On a powered hip exoskeleton, a flat tube carries the left drive and slides out of a housing at the wearer's back. This piece sits on the housing's end and locks the tube at any width. Sizes are from the tube's axis.

- Tube: 23 mm high, 11 thick, corners of 2.5. It must slide when released. At the narrowest setting it is straight for 33 mm outside the housing.
- Housing: two dowel sleeves, 5 mm across, stand out 6 mm. They lie 5.6 forward, 18.5 above and below. An M3 screw with a 7 mm washer goes through each.
- Latch: an M4 bolt runs front to back, 26.5 above the axis, and pulls with 800 N. Behind it bears a pad 14 wide, 8 high and 2 thick; in front, a sleeve nut with a 5.5 mm shank and an 8 x 2 head.
- A loose shoe, 17 long and 4 thick, presses on the tube's rear face.
- The tube brings 16 N m of twist.
- Outdoor use; 3,000 a year.

The piece has to be stiff round the sleeves yet close on the tube, so it is one block with a slit: 6061-T6, milled from an extruded bar, 21.7 mm long and 68 high. The tube's passage is broached.

A 2 mm slit runs from the top down to a strip of bottom wall, 2 mm thick, which bends as a hinge. The bolt lies 59.5 mm above that strip and the tube 33, so 800 N becomes 1,440 N on the shoe.

The rear jaw is a beam, 8.35 mm deep behind the shoe, 4 towards its ends and 2.8 at the pad's groove. Its weakest place is below the shoe: 640 N x 13 mm / 56 mm³ = about 150 MPa, against a yield near 275.

The front jaw stays solid round the sleeves. They are 37 mm apart and take 432 N each from the twist. A 1.6 mm skin closes the outer end, and a shallow groove keeps the pad from turning. The piece is tumbled and anodised.

The part in CadQuery (millimetres):

```python
"""Left collar."""

import cadquery as cq

BAR_H = 23
BAR_T = 11
BAR_CORNER = 2.5
BRIDGE_H = 68
PORTS = ((5.6, 18.5), (5.6, -18.5))
COLLAR_SLEEVE = 5
COLLAR_FLOOR = 6
COLLAR_W, COLLAR_BACK, COLLAR_FRONT, COLLAR_BLEND, BEZEL_W, BEZEL_H = 21, -18, 12, 3, 1.6, 0.7
COLLAR_WALL = 2
COLLAR_SKIN = 1.6
COLLAR_PLAY = 0.1
COLLAR_WELL = 7.5
SLIT_Y, SLIT_W, FLEXURE = -3, 2, (-10.5, 1)  # the slit parts the rear jaw from the front one, down to a strip of the bottom wall that bends
SHOE_T = 4
SHOE_PLAY = 0.15
LATCH_Z = 26.5
DRAW_HOLE = 4.2
DRAW_NUT = ((5.5, 8), (8, 2))
LATCH_PAD_H = 8
LATCH_PAD_SUNK = 1.2
PASSAGE = (-BAR_T / 2 - 0.4, BAR_T / 2 + COLLAR_PLAY, BAR_H / 2 + 0.15)  # the collar's rear and front face round the bar, and its half height
SHOE_Y = -BAR_T / 2 - SHOE_PLAY
DRAW_NUT_Y = COLLAR_FRONT - DRAW_NUT[1][1] - 0.2


def panel(back, front, half, radius, x0, x1):
    """A block from x0 to x1 with rounded corners, half its height to either side of the middle."""
    return (
        cq.Workplane("YZ", origin=(x0, (back + front) / 2, 0))
        .rect(front - back, 2 * half)
        .extrude(x1 - x0)
        .edges("|X")
        .fillet(radius)
    )


def collar_passage(x0, x1, grow=0):
    """The bar's way through the collar."""
    back, front, half = PASSAGE
    return panel(back - grow, front + grow, half + grow, BAR_CORNER + grow, x0, x1)


def collar_pocket(x0, x1):
    """Milled from the inner face: the rear jaw is a beam that is deepest behind the shoe."""
    top, boss, (port_y, port_z) = BRIDGE_H / 2 - COLLAR_WALL, COLLAR_WELL / 2 + 1.5, PORTS[0]
    start = (SHOE_Y - SHOE_T, 3)
    rounded = [
        (COLLAR_BACK + 4, 20, 6),
        (COLLAR_BACK + 4, top, 3.2),
        (COLLAR_FRONT - 5, top, 3.2),
        (COLLAR_FRONT - 5, port_z + boss, 3.2),
        (port_y - boss, port_z + boss, 3),
    ]
    half = [start] + [(y, z) for y, z, _ in rounded]
    pocket = (
        cq.Workplane("YZ", origin=(x0, 0, 0))
        .polyline(half + [(y, -z) for y, z in half[::-1]])
        .close()
        .extrude(x1 - x0)
    )
    for y, z, radius in rounded:
        for side in (z, -z):
            corner = cq.selectors.NearestToPointSelector(((x0 + x1) / 2, y, side))
            pocket = pocket.edges("|X").edges(corner).fillet(radius)
    return pocket


def collar_slit(x0, x1):
    """Down through top wall and skin, and along the flexure."""
    level = COLLAR_WALL - BRIDGE_H / 2 + SLIT_W / 2
    top = BRIDGE_H / 2 + SLIT_W
    plane = cq.Workplane("YZ", origin=(x0, 0, 0))
    down = plane.center(SLIT_Y, (top + level) / 2).slot2D(top - level + SLIT_W, SLIT_W, 90).extrude(x1 - x0)
    along = (
        cq.Workplane("YZ", origin=(x0, 0, 0))
        .center(sum(FLEXURE) / 2, level)
        .slot2D(FLEXURE[1] - FLEXURE[0] + SLIT_W, SLIT_W)
        .extrude(x1 - x0)
    )
    return down.union(along)


def pad_groove(x0, x1):
    """Keeps the latch's pad from turning."""
    return cq.Workplane(origin=(x0, COLLAR_BACK - 2, LATCH_Z)).box(
        x1 - x0, LATCH_PAD_SUNK + 2, LATCH_PAD_H + 0.6, centered=(False, False, True)
    )


def make_right_collar():
    """A slit clamp, drawn unsprung. Two dowel sleeves in its front jaw pass the bar's twist on to the chassis."""
    half_w, (shank, head) = COLLAR_W / 2, DRAW_NUT
    collar = (
        panel(COLLAR_BACK, COLLAR_FRONT, BRIDGE_H / 2, COLLAR_BLEND + 0.4, -half_w, half_w)
        .faces(">X")
        .edges()
        .fillet(COLLAR_BLEND)
        .union(collar_passage(half_w, half_w + BEZEL_H, BEZEL_W))
        .cut(collar_passage(-half_w, COLLAR_W))
        .cut(pad_groove(-half_w, COLLAR_W))
        .cut(collar_slit(-half_w, COLLAR_W))
        .cut(collar_pocket(-half_w, half_w - COLLAR_SKIN))
    )
    for d, y0, y1 in (
        (DRAW_HOLE, COLLAR_BACK, 0),
        (shank[0] + 0.1, 0, COLLAR_FRONT),
        (head[0] + 0.2, DRAW_NUT_Y, COLLAR_FRONT),
    ):
        collar = collar.cut(cq.Workplane("XZ", origin=(0, y1, LATCH_Z)).circle(d / 2).extrude(y1 - y0))
    for d, x0, x1 in ((COLLAR_WELL, COLLAR_FLOOR - half_w, COLLAR_W), (COLLAR_SLEEVE, -half_w, 0)):
        collar = collar.cut(cq.Workplane("YZ", origin=(x0, 0, 0)).pushPoints(PORTS).circle(d / 2).extrude(x1 - x0))
    return collar


result = make_right_collar().mirror("YZ")
```
